Hold one terahertz antenna so that it can be taken out and returned to the same depth and rotation. From its axis, x is rearward, y up, z outward, away from the mirror.

The antenna is a 25 mm cylinder of 45 g, inserted from the outside. A ring bonded to it, 27.2 mm in diameter and 1 mm thick, must stop it. The ring's tab, 2.9 mm wide, reaches 14.5 mm from the axis, forward and up at 45 degrees.

The holder slides fore and aft in a brass guide with an opening 34 mm wide, from y = -16.56 to 14.5, between covers 6 mm apart. It needs 1.5 mm of travel each way, and the guide rises and falls as much. The antenna passes through a 32 mm opening in the outer cover, centred on its axis at mid-travel. An adjusting screw bears on its front at y = 0. A 5 mm spring, 9 N, presses it forward and up; the spring's near end is centred at (11.7, -9.5). A key reaches the holder from below at x = 0. Forty a year.

Depth and rotation both come from the ring, so its seat and the antenna's bore are milled in one set-up. The bore is 25.05 mm. The outer face has a recess of 27.5 mm, 1 mm deep, that stops the ring flush, and a 3 mm notch in which the tab sets the rotation. At full travel forward and up, the tab's tip lies 14.5 + 1.5 x √2 = 16.6 mm from the middle of the outer cover's opening, 0.6 mm behind its edge. To take the antenna out or put it back there, press it 1 mm rearward and 1 mm down against the 9 N spring: the tip then lies 16.6 - 1 x √2 = 15.2 mm from the middle and passes the edge at 16 mm. Let go, and the spring brings the holder back to where the adjusting screws set it.

The body is 6061-T6, 31 x 31 mm and 5.88 mm thick: 1.5 mm of travel each way in the guide and 0.06 mm to each cover. The bore sits off centre, with 4 mm of metal below it for an M3 set screw and 2 mm above. The recess leaves only 0.75 mm at the top edge, but over just 1 mm of the thickness.

The lower rear corner is cut off square to the spring. A seat 6 mm wide and 2 mm deep holds the spring's end, with 2.5 mm left to the bore.

The part in CadQuery (millimetres):

```python
"""Right antenna holder."""

import cadquery as cq

LEAD_IN = 0.3
FRAME_T = 6
HOLDER_W, HOLDER_TOP, HOLDER_LOW, HOLDER_EDGE = 31, 14.5, -16.5, 2.5
PLAY = 0.06
SPRING_WAY, SPRING_ASIDE, SPRING_SEATS, SPRING_SLOT = -45, 1.5, (15, 30), 6
ANTENNA_D = 25
ANTENNA_SEAT = ANTENNA_D + 0.05  # for a 25 mm antenna module
RING_T = 1
RING_REACH = 14.5
RING_WAY = 135
RING_SEAT = 27.5
RING_NOTCH = 3


def spring_slot(start, end):
    return (
        cq.Workplane("XY")
        .box(end - start, SPRING_SLOT, 2 * FRAME_T)
        .edges("|Z")
        .fillet(1)
        .translate(((start + end) / 2, SPRING_ASIDE, 0))
        .rotate((0, 0, 0), (0, 0, 1), SPRING_WAY)
    )


HOLDER_FACE = FRAME_T / 2 - PLAY

holder = (
    cq.Workplane("XY")
    .center(0, (HOLDER_LOW + HOLDER_TOP) / 2)
    .box(HOLDER_W, HOLDER_TOP - HOLDER_LOW, 2 * HOLDER_FACE)
    .edges("|Z")
    .chamfer(HOLDER_EDGE)
    .faces(">Z")
    .workplane(origin=(0, 0, 0))
    .cboreHole(ANTENNA_SEAT, RING_SEAT, RING_T)
    .edges("%CIRCLE")
    .edges(cq.selectors.RadiusNthSelector(0))
    .edges(">Z")
    .chamfer(LEAD_IN)
)

corner = (
    cq.Workplane("XY")
    .box(HOLDER_W, HOLDER_W, 2 * FRAME_T)
    .translate((SPRING_SEATS[0] + 2 + HOLDER_W / 2, 0, 0))
    .rotate((0, 0, 0), (0, 0, 1), SPRING_WAY)
)
holder = holder.cut(corner).cut(spring_slot(*SPRING_SEATS))

bore = cq.Workplane("XZ", origin=(0, HOLDER_LOW, 0)).circle(3 / 2).extrude(HOLDER_LOW)
holder = holder.cut(bore)

notch = (
    cq.Workplane("XY", origin=(0, 0, HOLDER_FACE - RING_T))
    .center(RING_REACH / 2, 0)
    .slot2D(RING_REACH + RING_NOTCH, RING_NOTCH)
    .extrude(RING_T)
    .rotate((0, 0, 0), (0, 0, 1), RING_WAY)
)
holder = holder.cut(notch)

result = holder
```
